Joins a removable hydrophone array to the printed tail of a tow body. Datum: the tail's end face, aft positive. Angles run counter-clockwise from starboard, seen from astern.

- Tail: a 36.4 mm bore, 45 mm deep. Four M5 screws enter radially at −24 mm, at 45° and every 90°.
- Array hub: its face lies at +90 mm. It has a 40 mm H7 recess 6.5 mm deep, four 6.6 mm holes on a 60 mm circle at the same angles, and a radial slot 4.05 mm wide at radius 30 mm, 247.5°.
- The array must return to its angle within 0.3° each time it is refitted, and may not rattle.
- Worst load: 100 N upward at +750 mm.
- The hollow mast behind floods and drains through this part. No air may stay at its top.
- Seawater; six a year. A zinc anode on the array protects this part too, through bare metal where stub and hub meet.

Accuracy between two removable faces calls for metal, and nearly every face is round, so the stub is turned from 6061 and anodised. The flange's aft face, the pilot and the M6 threads are masked and stay bare, or the array's zinc could not protect it.

Its 36 mm spigot fills the tail's bore for 45 mm. Four M5 hold it, and epoxy takes up the 0.2 mm all round that the print needs. At the other end a 75 mm flange, 10 mm thick, has four M6 threads.

Centring and angle are kept apart. A 39.98 mm pilot centres the hub; a pressed 4 mm dowel in the hub's radial slot sets only the angle. With 0.05 mm of play in the slot and up to 0.05 mm at the pilot, the angle returns within 0.1 / 30 rad = 0.19°.

The neck is 40 mm across with a 32 mm bore. The load gives about 74 N m; over 3,709 mm³ that is 20 MPa. A 3 mm fillet eases it into the flange. The bore narrows to 24 mm in the spigot, where the M5 threads need wall. A 4 mm hole on the crown lets out trapped air.

CAD program (CadQuery, mm):

```python
"""Tail stub. Its origin is at the tail cone's end."""

import math
import cadquery as cq

HULL_L = 1200
TAIL_BOSS_L = 45
FIN_ANGLES = (45, 135, 225, 315)
RING_AT = 1305
RING_T = 12
STUB_D = 40
STUB_BORE = 24
STUB_SPIGOT_D = 36
STUB_SCREW_AT = 1176
STUB_FILLET = 3
MOUNT_D, MOUNT_T, MOUNT_PILOT_D, MOUNT_PILOT_L, MOUNT_PLAY, MOUNT_R = 75, 10, 40, 6, 0.02, 30  # 40 H7/g6, four M6 on 60
MOUNT_DOWEL_ANGLE, MOUNT_DOWEL_IN, STUB_HOLLOW_D, STUB_HOLLOW_FROM = 247.5, 6, 32, 8
MAST_VENT_D = 4  # on the stub's crown
HUB_T = 9
HUB_Z = -RING_T / 2 - HUB_T
DOWEL_D = 4
DOWEL_PILOT = 3.8
DOWEL_PRESS = 0.02
LEAD_IN = 1


def polar(radius, angle):
    return radius * math.cos(math.radians(angle)), radius * math.sin(math.radians(angle))


def rim(d, z):
    """Picks the round edge of this diameter at this height."""
    return lambda edge: edge.geomType() == "CIRCLE" and abs(edge.radius() - d / 2) < 1e-3 and abs(edge.Center().z - z) < 1e-3


STUB_FACE = RING_AT + HUB_Z - HULL_L
MOUNT_HOLES = [polar(MOUNT_R, angle) for angle in FIN_ANGLES]
MOUNT_DOWEL = polar(MOUNT_R, MOUNT_DOWEL_ANGLE)
STUB_VENT_Z = STUB_FACE - MOUNT_T - STUB_FILLET - MAST_VENT_D

stub = (
    cq.Workplane("XY", origin=(0, 0, -TAIL_BOSS_L))
    .circle(STUB_SPIGOT_D / 2).extrude(TAIL_BOSS_L)
    .faces(">Z").workplane().circle(STUB_D / 2).extrude(STUB_FACE - MOUNT_T)
    .faces(">Z").workplane().circle(MOUNT_D / 2).extrude(MOUNT_T)
    .faces(">Z").workplane().circle((MOUNT_PILOT_D - MOUNT_PLAY) / 2).extrude(MOUNT_PILOT_L)
)
stub = stub.edges().filter(rim(STUB_D, STUB_FACE - MOUNT_T)).fillet(STUB_FILLET)
stub = stub.edges().filter(rim(MOUNT_D, STUB_FACE - MOUNT_T)).chamfer(LEAD_IN)
stub = stub.faces("<Z or >Z").edges().chamfer(LEAD_IN)

stub = (
    stub.faces(">Z").workplane(origin=(0, 0, 0)).hole(STUB_BORE)
    .faces(">Z").workplane(origin=(0, 0, 0)).hole(STUB_HOLLOW_D, STUB_FACE + MOUNT_PILOT_L - STUB_HOLLOW_FROM)
)

# The dowel hole is blind, and reamed for a press fit
stub = (
    stub.copyWorkplane(cq.Workplane("XY", origin=(0, 0, STUB_FACE)))
    .pushPoints(MOUNT_HOLES).hole(6, MOUNT_T)
    .pushPoints([MOUNT_DOWEL]).hole(DOWEL_D - DOWEL_PRESS, MOUNT_DOWEL_IN + 0.3)
    .pushPoints([MOUNT_DOWEL]).hole(DOWEL_PILOT, MOUNT_DOWEL_IN + 1)
)
drill_point = cq.Solid.makeCone(
    DOWEL_PILOT / 2, 0, 0.3 * DOWEL_PILOT,
    pnt=cq.Vector(*MOUNT_DOWEL, STUB_FACE - MOUNT_DOWEL_IN - 1), dir=cq.Vector(0, 0, -1),
)
stub = stub.cut(cq.Workplane(obj=drill_point))

screw_hole = cq.Workplane("YZ", origin=(0, 0, STUB_SCREW_AT - HULL_L)).circle(5 / 2).extrude(STUB_SPIGOT_D / 2)
for angle in FIN_ANGLES:
    stub = stub.cut(screw_hole.rotate((0, 0, 0), (0, 0, 1), angle))

vent = cq.Workplane("XZ", origin=(0, 0, STUB_VENT_Z)).circle(MAST_VENT_D / 2).extrude(-STUB_D / 2)
stub = stub.cut(vent)

result = stub
```
